This part closes the spur gear case of a steered drive unit, carries the upright traction motor and hangs the unit from its steering gear.

Datum: motor axis and gasket face. The spur wheel's axis is 82.5 mm to +x. The case has M8 threads at (-26, ±82), (68, ±82) and (118, ±75), and 8 mm dowels at (15, ±80). Its outline reaches x = 160 and y = ±94, and its oil room is 142 mm across round the spur wheel's axis. A 20 x 40 x 7 seal sits at the gasket face. Above it, a 6204 bearing (47 x 14) starts at 8 mm, and this bearing alone places the rotor. The motor housing, 149.94 mm across, stands at 18 mm height, with M6 threads on a 138 mm circle at 72, 144, 216 and 288 degrees. The steering gear lies flat at 20 mm, reaches a radius of 138 mm, and has six 11 mm holes on a 186 mm circle.

The wheel brings 4.7 kN of weight, and 2.6 kN of pull 304 mm below the gear. Oil inside. 400 a year.

The pull makes 2.6 kN × 304 mm = 0.79 kNm, so the most loaded of six gear screws sees about 4 × 0.79 kNm / (6 × 186 mm) = 2.8 kN. The M10 holes are drilled 15 mm deep and no deeper, since one lies over the spur wheel and mustn't open the oil room; the 11 mm or so of full thread that they take holds that easily in steel. I choose 20 mm S355: laser cut outside, then milled and bored.

The motor's register, the bearing seat, the round dowel hole and the dowel slot are cut in one set-up, so they stay true to each other. The bearing seat is 46.99 mm, a light press, because this bearing must not creep. Seal and bearing seats have 30 degree lead-ins.

One dowel has a round hole, the other a slot that points at it, so a small error in their distance doesn't jam the lid. The case screws are countersunk, since the steering gear lies over them. The motor's four screws come from below, also flush, and none sits over the spur wheel, where it would open the oil room. An M8 thread at x = 147 takes a breather, outside the gear.

The model, in CadQuery:

```python
"""Motor flange."""

import math
import cadquery as cq

FIXED_SEAT = 46.99  # the lower 6204 is tight on both rings, so its seat is a light press (fit M6) and its clearance C3
FLANGE_LEAD = 1
LID_T = 20
ROTOR_SEAT = 8
LID_SCREWS = [(x, k * y) for x, y in ((-26, 82), (68, 82), (118, 75)) for k in (-1, 1)]
LID_DOWELS, DOWEL_SLOT = [(15, -80), (15, 80)], (9, 8)  # the second stands in a slot of the flange that points at the first, so that their distance may scatter
MOTOR_D = 150
MOTOR_PCD = 138
SLEW_IN_PCD = 186
BREATHER = (147, 0)
SPUR_HALF = 94


def countersink(thread):
    """Clearance hole, head diameter and angle for ISO 10642 heads."""
    return CLEAR[thread], 2.24 * thread + 0.2, 90


CLEAR = {6: 6.6, 8: 9}
SPUR_NOSE = [(122, SPUR_HALF), (160, 28), (160, -28), (122, -SPUR_HALF)]

plate = (
    cq.Workplane("XY")
    .polyline([(-107, 107), (60, 107), *SPUR_NOSE, (60, -107), (-107, -107)])
    .close()
    .extrude(LID_T)
)
plate = plate.edges("|Z").filter(lambda e: 0 < e.Center().x < 150).fillet(30)
plate = plate.edges("|Z and >X").fillet(60)
plate = plate.edges("|Z and <X").fillet(100)

# lead-ins for the seal and the bearing
lead = FLANGE_LEAD * math.tan(math.radians(30))
seat = FIXED_SEAT / 2
centre_bore = (
    cq.Workplane("XZ")
    .polyline([
        (0, 0),
        (20 + lead, 0),
        (20, FLANGE_LEAD),
        (20, ROTOR_SEAT),
        (seat, ROTOR_SEAT),
        (seat, LID_T - 2 - FLANGE_LEAD),
        (seat + lead, LID_T - 2),
        (MOTOR_D / 2, LID_T - 2),
        (MOTOR_D / 2, LID_T),
        (0, LID_T),
    ])
    .close()
    .revolve(360, (0, 0), (0, 1))
)

result = (
    plate.cut(centre_bore)
    .faces(">Z").workplane(origin=(0, 0, 0))
    .pushPoints([LID_DOWELS[0], BREATHER]).hole(8)
    .faces(">Z").workplane(origin=(0, 0, 0))
    .pushPoints([LID_DOWELS[1]]).slot2D(*DOWEL_SLOT, 90).cutThruAll()
    .faces(">Z").workplane(origin=(0, 0, 0))
    .polarArray(SLEW_IN_PCD / 2, 0, 360, 6).hole(10, 15)
    .faces(">Z").workplane(origin=(0, 0, 0))
    .pushPoints(LID_SCREWS).cskHole(*countersink(8))
    .faces("<Z").workplane(origin=(0, 0, 0))
    .polarArray(MOTOR_PCD / 2, 72, 216, 4)  # none over the spur wheel, where it would open the oil room
    .cskHole(*countersink(6))
)
```
